- The lower half of a hollow globe that turns on a leaning axis.
- Datum: the globe's centre. The other half has a 75 mm outside radius and butts on this one at the equator plane.
- A hidden band, 74.1 mm in outside radius, is glued behind the joint and reaches 5 mm into this half.
- A fixed 6 mm steel axle passes through the pole. The globe turns on it.
- A nylon washer, 9.5 mm outside and 6.4 mm bore, carries the globe's weight, 4 N, at 74.8 mm from the equator plane.
- It carries half of a map: coasts and a grid of 30° or closer, to be felt by finger. Lines must meet the other half's within 0.5 mm.
- Both halves together: at most 0.5 kg.
- Polished warm metal, handled often, dry rooms. 2,000 a year; no budget for press dies.

Brass C260 is soft enough to spin over a solid mandrel, which avoids dies. The blank is 1 mm sheet; spinning thins it, and turning the outside true brings it to 0.7 mm, about 0.21 kg for this half.

At the pole, a flat set 0.2 mm into the sphere is 10.9 mm across, so the whole washer bears on it. The 6.2 mm hole is a plain bearing on the axle.

A 1 mm ball cutter engraves the meridians, every 20° and 0.15 mm deep, and the coasts, 0.2 mm deep, which leaves 0.5 mm of wall. The parallels are turned, 0.1 mm deep. Meridians stop at 75° latitude, before they crowd together.

The rim carries half of a groove 0.3 mm deep, which makes the joint read as the equator. Only 0.4 mm is left there, but the band backs it. A half-round notch in the rim, 1 mm wide, lines the map up with the other half. Polish and lacquer follow.

CAD program (build123d, mm):

```python
"""South shell."""

from math import asin, cos, degrees, radians, sin
from build123d import *

globe_r = 75
wall = 0.7  # as turned true after spinning
pole_flat, pole_hole_d = 0.2, 6.2  # thrust face for the washer and bearing hole for the axle
notch_longitude = 240  # a notch in each rim is the datum of longitude
pole_z = globe_r - pole_flat
SOUTH = -1
cutter_r = 0.5
meridians, first_meridian = 18, 10
parallels = (15, 35, 55, 75)
parallel_depth, meridian_depth, outline_depth, seam_depth = 0.1, 0.15, 0.2, 0.3
outline_rounding = 0.4  # share of the shorter leg that a corner's radius takes
outlines = {
    # Closed coasts as longitude,latitude on this decorative map, which is stretched toward the poles
    "Africa": """8,-1 9,5 5,6 2,8 -3,6 -9,6 -14,13 -17,19 -16,27 -12,35 -6,43 2,44 9,45 12,41 18,37 22,40 27,37 29,30 32,26
        36,22 39,18 42,14 43,10 47,11 51,14 54,13 52,9 48,5 46,0 47,-5 44,-12 44,-19 42,-23 45,-26 43,-31 38,-35 37,-40
        32,-47 22,-51 17,-44 13,-34 8,-25 12,-16 11,-8 8,-1""",
    "Eurasia": """33,31 36,26 39,22 42,19 44,13 48,17 52,19 56,22 59,26 55,29 52,28 46,34 49,37 54,32 58,32 62,29 68,28 72,23
        72,17 74,12 76,12 78,16 82,19 85,21 88,26 92,27 95,24 96,21 99,21 100,16 100,10 103,4 106,4 104,9 102,15 104,17
        108,12 112,16 111,22 108,26 112,29 119,29 123,36 121,43 119,48 124,49 127,43 132,45 131,51 139,56 140,62 153,65
        157,59 164,63 174,68 180,72 160,73 135,74 105,79 80,73 60,73 42,72 25,73 12,69 4,65 11,63 16,64 19,68 25,68 24,63
        18,60 8,61 1,58 -4,56 -2,53 -8,52 -8,47 -3,46 2,50 8,53 12,49 16,46 18,49 14,52 17,54 23,47 27,49 29,45 35,44 34,39
        33,31""",
    "Madagascar": "52,-24 55,-26 56,-31 54,-36 52,-41 48,-40 46,-35 48,-30 52,-24",
    "Sri Lanka": "76,10 78,8 77,5 75,6 76,10",
    "Sumatra": "92,4 94,6 98,1 101,-4 101,-9 98,-8 95,-2 92,4",
    "Java": "100,-11 106,-12 114,-13 113,-17 107,-14 100,-13 100,-11",
    "Borneo": "103,-2 108,1 112,8 116,6 114,0 113,-7 108,-6 104,-8 103,-2",
    "Celebes": "118,1 123,3 124,1 121,-2 122,-8 118,-8 118,1",
    "Philippines": "120,24 123,23 123,17 126,12 123,8 120,12 119,18 120,24",
    "New Guinea": "127,-3 137,-4 144,-6 149,-12 147,-14 143,-11 138,-11 135,-8 128,-7 127,-3",
    "Australia": """101,-36 103,-31 109,-28 114,-23 119,-21 122,-16 127,-18 133,-16 133,-21 137,-23 140,-16 144,-25 152,-34
        152,-43 146,-50 138,-50 132,-45 123,-44 113,-48 104,-47 105,-42 101,-36""",
    # Coasts toward the far side and the poles
    "New Zealand": "173,-44 178,-48 174,-52 168,-58 165,-56 171,-50 173,-44",
    "Japan": "133,38 139,42 143,46 146,53 141,53 139,47 132,41 133,38",
    "Britain": "-8,59 -1,60 -2,65 -8,64 -8,59",
    "Greenland": "-44,66 -35,70 -22,74 -24,80 -48,81 -64,78 -54,73 -44,66",
    "America": """-80,0 -78,7 -81,10 -86,13 -92,18 -103,23 -108,31 -115,36 -123,47 -125,57 -136,64 -150,66 -162,63 -165,69
        -156,73 -130,73 -105,72 -82,72 -95,66 -82,60 -77,67 -66,66 -57,60 -66,56 -65,53 -73,49 -77,43 -80,38 -79,32 -82,32
        -84,37 -92,37 -97,33 -96,25 -91,25 -87,27 -87,21 -83,19 -82,14 -77,12 -71,17 -62,13 -53,7 -48,0 -42,-4 -35,-9 -39,-19
        -41,-28 -48,-34 -54,-43 -63,-49 -67,-57 -68,-63 -75,-59 -73,-47 -71,-34 -72,-24 -77,-17 -81,-7 -80,0""",
    "Antarctica": """0,-72 40,-70 70,-71 100,-69 140,-70 168,-73 180,-80 -150,-78 -110,-77 -75,-73 -60,-68 -58,-77 -35,-80
        -20,-74 0,-72""",
    # Main borders
    "Yemen": "44,20 46,23 49,24 53,26",
    "Iran": "52,36 48,41 49,44 46,47",
    "Afghanistan": "58,38 60,42 66,44 69,47 74,47 75,44",
    "Pakistan": "60,33 62,35 66,38 69,40 74,42 76,40 75,36",
    "China": "78,43 80,40 84,39 81,34 84,31 88,29 92,33 94,38 98,37 100,31 104,31 107,29",
    "Mongolia": "91,45 95,44 99,42 103,45",
    "Nepal": "80,32 82,28 86,27",
    "Burma": "93,28 95,31 96,34",
    "Thailand": "100,23 101,27 104,26 108,22",
    "Sudan": "11,6 14,12 17,18 22,21 26,23 31,26",
    "Gabon": "21,5 20,1 17,-3",
    "Congo": "12,-7 18,-6 22,-3 27,-4 28,-12 28,-17 36,-19",
    "Zambia": "12,-19 17,-18 22,-23 27,-25 32,-27 37,-27",
    "Mozambique": "42,-19 37,-20 38,-26",
}
dots = ((64, -18), (67, -17), (68, -20), (86, 13), (93, 8), (98, -47))  # islets
UP = (Align.CENTER, Align.CENTER, Align.MIN)


def shell_line(inset):
    """A shell's section from pole hole to rim, inset below the outer face, with the pole down."""
    r, z = globe_r - inset, pole_z - inset
    latitude = degrees(asin(z / r))
    with BuildLine(mode=Mode.PRIVATE) as line:
        dome = CenterArc((0, 0), r, -latitude, latitude)
        Line((pole_hole_d / 2, -z), dome @ 0)
    return line.wire()


def spot(longitude, latitude, depth):
    """The cutter's centre over a place on the map."""
    a, b = radians(longitude), radians(latitude)
    return Vector(cos(a) * cos(b), sin(a) * cos(b), sin(b)) * (globe_r + cutter_r - depth)


def great_arc(start, end):
    return Edge.make_tangent_arc(start, start.cross(end).cross(start), end)


def outline_arcs(places):
    """A coast or border as great-circle arcs with rounded corners."""
    spots = [spot(*map(int, place.split(",")), outline_depth) for place in places.split()]
    closed = spots[0] == spots[-1]
    bends, arcs = [], []
    for before, here, after in zip(spots, spots[1:], spots[2:] + spots[1:2] * closed):
        reach = outline_rounding * min(here.get_angle(before), here.get_angle(after))
        start, end = (here.rotate(Axis((0, 0, 0), here.cross(there)), reach) for there in (before, after))
        bends.append(Edge.make_tangent_arc(start, before.cross(here).cross(start), end))
    start = bends[-1] @ 1 if closed else spots[0]
    for bend in bends:
        arcs += [great_arc(start, bend @ 0), bend]
        start = bend @ 1
    return arcs if closed else [*arcs, great_arc(start, spots[-1])]


def groove(arcs):
    """What the ball cutter sweeps along a chain of arcs."""
    faces = []
    for arc in arcs:
        ball = Edge.make_circle(cutter_r, Plane(arc @ 0, x_dir=arc @ 0, z_dir=arc % 0))
        faces.append(Face.revolve(ball, degrees(arc.length / arc.radius), Axis(arc.arc_center, arc.normal())))
    if arcs[0] @ 0 != arcs[-1] @ 1:
        for end, way in ((arcs[0] @ 0, -(arcs[0] % 0)), (arcs[-1] @ 1, arcs[-1] % 1)):
            nose = Edge.make_tangent_arc(end + end.normalized() * cutter_r, way, end + way * cutter_r)
            faces.append(Face.revolve(nose, 360, Axis(end, way)))
    return Solid(Shell(faces))


side = SOUTH

with BuildPart() as part:
    with BuildSketch(Plane((0, 0, 0), x_dir=(1, 0, 0), z_dir=(0, side, 0))):
        with BuildLine():
            outside, inside = shell_line(0), shell_line(wall)
            add([outside, inside])
            Line(outside @ 0, inside @ 0)
            Line(outside @ 1, inside @ 1)
        make_face()
    revolve()
    meridian = groove([great_arc(spot(0, -side, meridian_depth), spot(0, side * parallels[-1], meridian_depth))])
    with PolarLocations(0, meridians, first_meridian):
        add(meridian, mode=Mode.SUBTRACT)
    for latitude in (0, *parallels):
        centre = spot(0, side * latitude, parallel_depth if latitude else seam_depth)
        with Locations((0, 0, centre.Z)):
            Torus(centre.X, cutter_r, mode=Mode.SUBTRACT)
    add([groove(outline_arcs(places)) for places in outlines.values()], mode=Mode.SUBTRACT)
    with Locations([spot(*dot, outline_depth) for dot in dots]):
        Sphere(cutter_r, mode=Mode.SUBTRACT)
    with Locations(Plane((0, 0, 0), z_dir=spot(notch_longitude, 0, 0))):
        Cylinder(cutter_r, 2 * globe_r, align=UP, mode=Mode.SUBTRACT)

result = part.part
```
